I need the top plate of the crane's sill, the box beam that joins two wheel posts on one side. It closes two upright webs, each 8 mm thick, with outer faces 440 mm apart and a length of 4880 mm. Measured from the sill's middle, the posts carry the beam at ±1990 mm. Two leg stubs, each 440 mm across the sill and 340 mm along it, stand on your plate at ±1865 mm and press down with up to 160 kN each, their sides in line with the webs. A cable duct of 150 × 100 mm ends above the centre of each stub, and its cables must pass down into the sill. The beam stands outdoors and is welded from the outside. We need 40 a year.

The plate works as the beam's upper flange and as a floor for the stubs. I cut it from 10 mm S355 by laser, 4880 × 460 mm. That leaves a lip of 10 mm outside each web as a ledge for the fillet weld.

Under each stub, at ±1865 mm, is a round hole of 240 mm. The duct's diagonal is 180 mm, so the whole bundle drops through without touching an edge. The stub's sides stand over the webs, so the leg's force hardly bends the plate.

The hole is the weakest section. The legs stand 125 mm inside the posts, which bends the sill with 160 × 0.125 = 20 kN m. Over a depth of about 440 mm that is 45 kN in the flange, and on the remaining 220 × 10 mm it gives 21 MPa. Edges that stay open to the hand are broken by 0.3 mm.

CAD program (build123d, mm):

```python
"""Sill top cover."""

import math
from build123d import *

EDGE_BREAK, HAND_HOLE = 0.3, 60  # on plate edges that stay open to the hand, also in openings from this size
COVER_T = 10
CABLE_WAY = 200
FOOT_Y = 1865
SILL_L = 4880
SILL_W = 440
SILL_LIP = 10


def cut_edges(plate, welded=None):
    """On both faces of a plate: its outline, but for the edges that are welded along an axis, and the openings that a hand passes."""
    faces = plate.faces().filter_by(Plane.XY)
    outline = ShapeList(edge for face in faces for edge in face.outer_wire().edges())
    openings = [edge for face in faces for wire in face.inner_wires() if wire.length > math.pi * (HAND_HOLE - 1) for edge in wire.edges()]
    return [*(outline.filter_by(welded, reverse=True) if welded else outline), *openings]


way_y = FOOT_Y

with BuildPart() as cover:
    Box(SILL_W + 2 * SILL_LIP, SILL_L, COVER_T)
    with GridLocations(0, 2 * way_y, 1, 2):
        Hole(CABLE_WAY * 0.6)
    chamfer(cut_edges(cover), EDGE_BREAK)

result = cover.part
```
